A valve box rides on top of a robot's forearm, but the forearm's two cast pads don't match its feet. Design what goes between.

Datum is the middle of the rear pad. Each pad has two M8 threads, 16 mm deep, 30 mm to either side of the centreline; the front pad is 190 mm ahead of the rear one. The box, 400 x 200 mm, has four ears 3 mm thick with holes for M6, at 8 and 432 mm ahead and 60 mm to either side. It lies flat over the threads of both pads. With its valves it weighs 7 kg.

The arm starts and stops hard, so count on three times the weight. Dust and coolant reach the part. Whatever it weighs, the elbow drive has to lift. 400 a year.

A flat plate bridges the two hole patterns, so it is laser-cut from 6061-T6 sheet and needs no bending. It weighs 1.4 kg; in steel it would be 4.0.

The box covers the pad screws, so these are countersunk M8. Their heads need 4.5 mm of depth, and the box's M6 screws need thread in the plate itself. A thickness of 6 mm serves both: six turns of thread, and metal left under the heads.

The box's front ears stand 242 mm beyond the front pad. Half the box's weight, three times over, is 103 N and bends the plate there by 25 N m. Between the countersinks that gives about 31 MPa, a small part of what the alloy bears.

The plate is 500 x 170 mm and ends 28 mm beyond the centres of the front ears' holes. Another 90 mm would carry nothing, yet the elbow drive would have to lift their 0.25 kg. Holes and threads are drilled in a jig after cutting. The edges are deburred. The plate stays bare, since 6061 resists corrosion well.

The model, in build123d:

```python
"""Carrier plate. x = 0 lies 130 mm behind the middle of the rear pad, and z = 0 is the plate's underside."""

import math
from collections import namedtuple
from build123d import *

UP = Vector(0, 0, 1)
LEFT = Vector(0, 1, 0)
ORIGIN = Vector(0, 0, 0)
CUT = Mode.SUBTRACT
Thread = namedtuple("Thread", "pitch core clear head counterbore key")
METRIC = {
    3: Thread(0.5, 2.5, 3.4, 5.5, 6.5, 2.5),
    4: Thread(0.7, 3.3, 4.5, 7, 8, 3),
    5: Thread(0.8, 4.2, 5.5, 8.5, 10, 4),
    6: Thread(1, 5, 6.6, 10, 11, 5),
    8: Thread(1.25, 6.8, 9, 13, 14.5, 6),
    10: Thread(1.5, 8.5, 11, 16, 17.5, 8),
    12: Thread(1.75, 10.2, 13.5, 18, 20, 10),
    16: Thread(2, 14, 17.5, 24, 26, 14),
    20: Thread(2.5, 17.5, 22, 30, 33, 17),
}
LEAD = 0.8  # lead-in chamfer
CORD_GROOVE = 4
CORD_DEPTH = 2.4
CIRCLIPS, CLIP_PLAY = {52: (2, 4.7, 55), 95: (2, 6.8, 98.5)}, 0.15
Seat = namedtuple("Seat", "name at out d depth fit lead", defaults=(True, LEAD))
Spigot = namedtuple("Spigot", "name at out d height foot")
Groove = namedtuple("Groove", "name at out d")  # for an O-ring in a face
Recess = namedtuple("Recess", "name at out bore")  # for a circlip, from "at" outward
Holes = namedtuple("Holes", "name at out d depth tap through head sunk cone ream", defaults=(0, True, 0, 0, False, False))


def tapped(name, at, out, m, depth, through=False):
    return Holes(name, [Vector(p) for p in at], out, METRIC[m].core, depth, m, through)


def clear(name, at, out, m, depth, sunk=0, cone=False):
    """Clearance holes, counterbored to "sunk" or countersunk."""
    head = 2.24 * m if cone else METRIC[m].counterbore * bool(sunk)
    return Holes(name, [Vector(p) for p in at], out, METRIC[m].clear, depth, 0, True, head, sunk, cone)


def drilled_depth(holes):
    if holes.through:
        return holes.depth
    return holes.depth + (3 * METRIC[holes.tap].pitch if holes.tap else 2)


def facing(at, out, turn=0):
    """A place whose z points along out; its y is up, or to the left where out is upright."""
    side = UP.cross(out) if abs(out.Z) < 0.9 else LEFT.cross(out)
    return Plane(Vector(at), side, out).location * Rot(0, 0, turn)


def four(x, y, z=0):
    return [(sx * x, sy * y, z) for sx, sy in ((1, 1), (-1, 1), (-1, -1), (1, -1))]


def box(x0, y0, x1, y1, r=0):
    return [(x0, y0, r), (x1, y0, r), (x1, y1, r), (x0, y1, r)]


def corners(points):
    """For each corner (x, y[, radius]): where its round begins, its middle, where it ends, and its centre."""
    out = []
    for before, here, after in zip(points[-1:] + points[:-1], points, points[1:] + points[:1]):
        p, r = Vector(*here[:2]), here[2] if len(here) > 2 else 0
        if not r:
            out.append((p, None, p, None))
            continue
        u, v = (Vector(*before[:2]) - p).normalized(), (Vector(*after[:2]) - p).normalized()
        half, inward = math.acos(u.dot(v)) / 2, (u + v).normalized()
        centre = p + inward * (r / math.sin(half))
        out.append((p + u * (r / math.tan(half)), centre - inward * r, p + v * (r / math.tan(half)), centre))
    return out


def outline(points):
    edges, turns = [], corners(points)
    for (a, mid, b, _), (following, *_) in zip(turns, turns[1:] + turns[:1]):
        if mid is not None:
            edges.append(Edge.make_three_point_arc(a, mid, b))
        if (following - b).length > 1e-6:
            edges.append(Edge.make_line(b, following))
    return Face(Wire(edges))


def prism(plane, points, length, draft, edge, mode):
    sketch, way = plane * outline(points), plane.z_dir * math.copysign(1, length)
    if sketch.normal_at().dot(way) < 0:
        sketch = plane * outline(points[::-1])
    with BuildPart(mode=Mode.PRIVATE) as piece:
        extrude(sketch, abs(length), dir=way, taper=draft)
        if edge:
            fillet(piece.faces().sort_by(Axis(ORIGIN, way))[-1].edges(), edge)
    add(piece.part, mode=mode)


def upright(points, z0, z1, draft=0, edge=0, mode=Mode.ADD):
    """Extrudes a plan (x, y) from z0 to z1, with draft and a rounded far edge."""
    prism(Plane.XY.offset(z0), points, z1 - z0, draft, edge, mode)


def spun(profile, at=ORIGIN, out=UP):
    """The solid of a half section (radius, height[, round]) about an axis."""
    return facing(at, out) * Solid.revolve(Plane.XZ * outline(profile), 360, Axis.Z)


def turned(profile, at=ORIGIN, out=UP, mode=Mode.ADD):
    add(spun(profile, at, out), mode=mode)


def disc(d, z0, z1, at=ORIGIN, out=UP, mode=Mode.ADD):
    turned(box(0, z0, d / 2, z1), at, out, mode)


def hole_section(holes):
    r, deep = holes.d / 2, drilled_depth(holes)
    mouth = holes.tap / 2 or r
    if holes.cone:
        top = [(holes.head / 2, 1), (holes.head / 2, 0), (r, r - holes.head / 2)]
    elif holes.head:
        top = [(holes.head / 2, 1), (holes.head / 2, -holes.sunk), (r, -holes.sunk)]
    else:
        top = [(mouth, 1)]
    if holes.through:
        return [(0, 1), *top, (mouth, -deep - 0.5), (0, -deep - 0.5)]
    thread = [(mouth, -holes.depth), (r, -holes.depth)] if holes.tap else []
    return [(0, 1), *top, *thread, (r, -deep), (0, -deep - 0.36 * r)]


def machine(features):
    """Cuts seats, spigots, grooves and holes into the piece being built."""
    for f in features:
        if isinstance(f, Seat):
            r, lead = f.d / 2, f.lead * f.fit
            mouth = [(r + lead, 0.2), (r + lead, 0), (r, -lead)] if lead else [(r, 0.2)]
            turned([(0, 0.2), *mouth, (r, -f.depth), (0, -f.depth)], f.at, f.out, CUT)
        elif isinstance(f, Spigot):
            r = f.d / 2
            turned([(r - LEAD, 0), (r, -LEAD), (r, -f.height), (f.foot / 2, -f.height), (f.foot / 2, 0)], f.at, f.out, CUT)
        elif isinstance(f, Groove):
            turned(box((f.d - CORD_GROOVE) / 2, -CORD_DEPTH, (f.d + CORD_GROOVE) / 2, 0.2), f.at, f.out, CUT)
        elif isinstance(f, Recess):
            t, _, d = CIRCLIPS[f.bore]
            disc(d, 0, t + CLIP_PLAY, f.at, f.out, CUT)
    for f in features:
        if isinstance(f, Holes):
            add([spun(hole_section(f), p, f.out) for p in f.at], mode=CUT)


Sheet = namedtuple("Sheet", "t outline holes flanges windows", defaults=((), (), ()))


def flange_edge(sheet, flange):
    """Start, direction, outward direction and length of the edge that a flange stands on."""
    a, b = (Vector(*sheet.outline[(flange.edge + k) % len(sheet.outline)][:2]) for k in (0, 1))
    along = (b - a).normalized()
    return a, along, along.cross(UP), (b - a).length


def fold(sheet):
    t = sheet.t
    upright(sheet.outline, 0, t)
    for window in sheet.windows:
        upright(window, 0, t, mode=CUT)
    if sheet.holes:
        add([spun(box(0, 0, d / 2, t), (x, y, 0)) for x, y, d in sheet.holes], mode=CUT)
    for flange in sheet.flanges:
        start, along, out, length = flange_edge(sheet, flange)
        bend = [(0, 0), (2 * t, 0, 2 * t), (2 * t, flange.height), (t, flange.height), (t, t, t), (0, t)]
        prism(Plane(start, out, -along), bend, -length, 0, 0, Mode.ADD)
        for s, high, d in flange.holes:
            disc(d, t, 2 * t, start + along * s + UP * high, out, CUT)


CARRIER_T = 6
CARRIER_PADS = (130, 320)
CARRIER_POINTS = [(x, y) for x in CARRIER_PADS for y in (-30, 30)]
VALVE_X = 350
VALVE_L = 400
VALVE_EARS = four(VALVE_L / 2 + 12, 60)
CARRIER = Sheet(CARRIER_T, box(90, -85, 590, 85, 10))
CARRIER_CUTS = dict(
    pads=clear("pad screws", [(x, y, CARRIER_T) for x, y in CARRIER_POINTS], UP, 8, CARRIER_T, cone=True),
    box=tapped("valve box", [(VALVE_X + x, y, CARRIER_T) for x, y, _ in VALVE_EARS], UP, 6, CARRIER_T, True),
)
sheet = CARRIER
cuts = CARRIER_CUTS.values()

with BuildPart() as piece:
    fold(sheet)
    machine(cuts)

result = piece.part
```
